A hand caulking gun has a pistol grip made of two rigid halves in glass-filled nylon (PA6-GF30), and one half needs a soft, non-slip skin that stays on for good. Measured from the feed rod's axis, the grip half runs out to 160.5 mm; its flank lies 12.5 mm from the joint between the halves. Its front face leans back 24° and holds the slot into which the trigger closes, so nothing soft may reach that slot or lie between the two halves. The skin must lie flush with the rigid surface round it. The palm presses with about 150 N at every squeeze, often with sealant or white spirit on the glove. Yearly need: 100,000.

A sleeve pulled on later could creep under the palm, so this skin is TPE moulded over the rigid half as a second shot. It is 1.5 mm thick, which is soft enough to feel and leaves the flush recess shallow.

It covers the flank, the back and the end of the grip. At the joint it ends level with the rigid half, whose wall under it still meets the other half hard on hard. It stops a little over 2 mm short of the front face, which keeps it off the trigger's slot. The edge towards the root is a smooth curve where mould steel can shut on the rigid half.

Three slots, 1 mm wide and 20 mm apart, run 14 to 18.5 mm in from the front edge. Ribs of the rigid half fill them and key the skin against sliding along the grip. They don't stop it from peeling; only the bond does. Common styrene-based TPE hardly bonds to PA6 and swells in white spirit, so the grade must be one made to bond to PA6 and to withstand white spirit, such as a TPU-based one. Moulded samples must still be soaked and peeled before the grade is settled.

CAD program (CadQuery, mm):

```python
"""Far cover."""

from math import radians, sqrt, tan
import cadquery as cq

DRAFT = 0.6
COVER = 1.5
GRIP_FRONT, GRIP_RAKE, GRIP_END, GRIP_EDGE = 213, 24, 160.5, 1.6
GRIP_BACK = [(2, 153), (20, 148.5), (38, 144), (48, 141.3), (54, 140), (58.5, 142.5), (63.5, 150), (75, 154.5), (86, 151.3),
             (97, 144), (109, 137.7), (121, 133.5), (136, 130.5), (151, 129), (165, 129.5)]
WAIST_X = (54, 71)
ROOT_HALF, WAIST_HALF = 16, 12.5  # half widths
COVER_EDGE = [(57.5, 184.3), (54, 183.5), (50.7, 179.5), (49.3, 173), (50.8, 164), (53.8, 157), (55.6, 149), (54.7, 136)]
COVER_START, COVER_RIM = 61, 2.8
KEY_W, KEY_X, KEY_PITCH, KEY_L = 1, 100, 20, (18, 18.5, 14)
SLOPE = tan(radians(DRAFT))
RAKE = tan(radians(GRIP_RAKE))


def blend(x, ends, first, last):
    t = min(max((x - ends[0]) / (ends[1] - ends[0]), 0), 1)
    return first + (last - first) * t * t * (3 - 2 * t)


def grip_front(x):
    return GRIP_FRONT - RAKE * x


def grip(root_inset, inset, front_inset):
    """The near half of the grip, or a skin so far inside it."""
    back = cq.Edge.makeSpline([cq.Vector(*p) for p in GRIP_BACK]).positions([i / 400 for i in range(401)])
    sections = []
    for x in [p.x for p in back[::10]]:
        t = blend(x, (36, 52), root_inset, inset)
        low = max(p.y + sqrt(t * t - (p.x - x) ** 2) for p in back if abs(p.x - x) <= t)
        high, y = grip_front(x) - front_inset, t - blend(x, WAIST_X, ROOT_HALF, WAIST_HALF)
        edge = high + (y + GRIP_EDGE) * SLOPE
        rise, full = (edge - GRIP_EDGE - low) * blend(x, WAIST_X, 0.2, 0.68), blend(x, WAIST_X, 0.9, 0.66)
        sections.append(
            cq.Workplane("YZ", origin=(x, 0, 0))
            .moveTo(1, low)
            .lineTo(1, high + SLOPE)
            .lineTo(y + GRIP_EDGE, edge)
            .bezier([(y + GRIP_EDGE, edge), (y, edge), (y, edge - GRIP_EDGE)])
            .lineTo(y, low + rise)
            .bezier([(y, low + rise), (y, low + rise * (1 - full)), (y * full, low - y * full * 2 * SLOPE), (1, low)])
            .close()
            .val()
        )
    end = cq.Plane(origin=(GRIP_END - inset, 0, 0), xDir=(0, 0, 1), normal=(-1, 2 * SLOPE, 0))
    body = cq.Workplane(obj=cq.Solid.makeLoft(sections)).cut(cq.Workplane(end).rect(400, 100).extrude(-10))
    if not inset:
        body = body.faces(">X").edges("not >Y").fillet(1.2)
    return body


def cover_zone():
    """Where the soft cover lies, between the front rim and round the three key ribs."""
    rim = [(x, grip_front(x) - COVER_RIM) for x in (COVER_START, GRIP_END + 5)]
    outline = (
        cq.Workplane("XZ", origin=(0, 2, 0))
        .spline([rim[0], *COVER_EDGE])
        .lineTo(COVER_EDGE[-1][0], 120)
        .lineTo(rim[1][0], 120)
        .lineTo(*rim[1])
        .close()
        .val()
    )
    sweep = cq.Vector(-2 * SLOPE, -1, 3 * SLOPE) * (ROOT_HALF + 4)
    zone = cq.Workplane(obj=cq.Solid.extrudeLinear(outline, [], sweep))
    for i, length in enumerate(KEY_L):
        x = KEY_X + i * KEY_PITCH
        zone = zone.cut(
            cq.Workplane("ZX", origin=(x, -WAIST_HALF - 1, grip_front(x) - COVER_RIM))
            .slot2D(2 * length, KEY_W)
            .extrude(WAIST_HALF, taper=-DRAFT)
        )
    return zone


def cover():
    return (
        grip(0, 0, 0)
        .intersect(cover_zone())
        .cut(grip(COVER, COVER, -1))
        .cut(cq.Workplane("XZ").rect(500, 500).extrude(-5))
    )


result = cover().mirror("XZ")
```
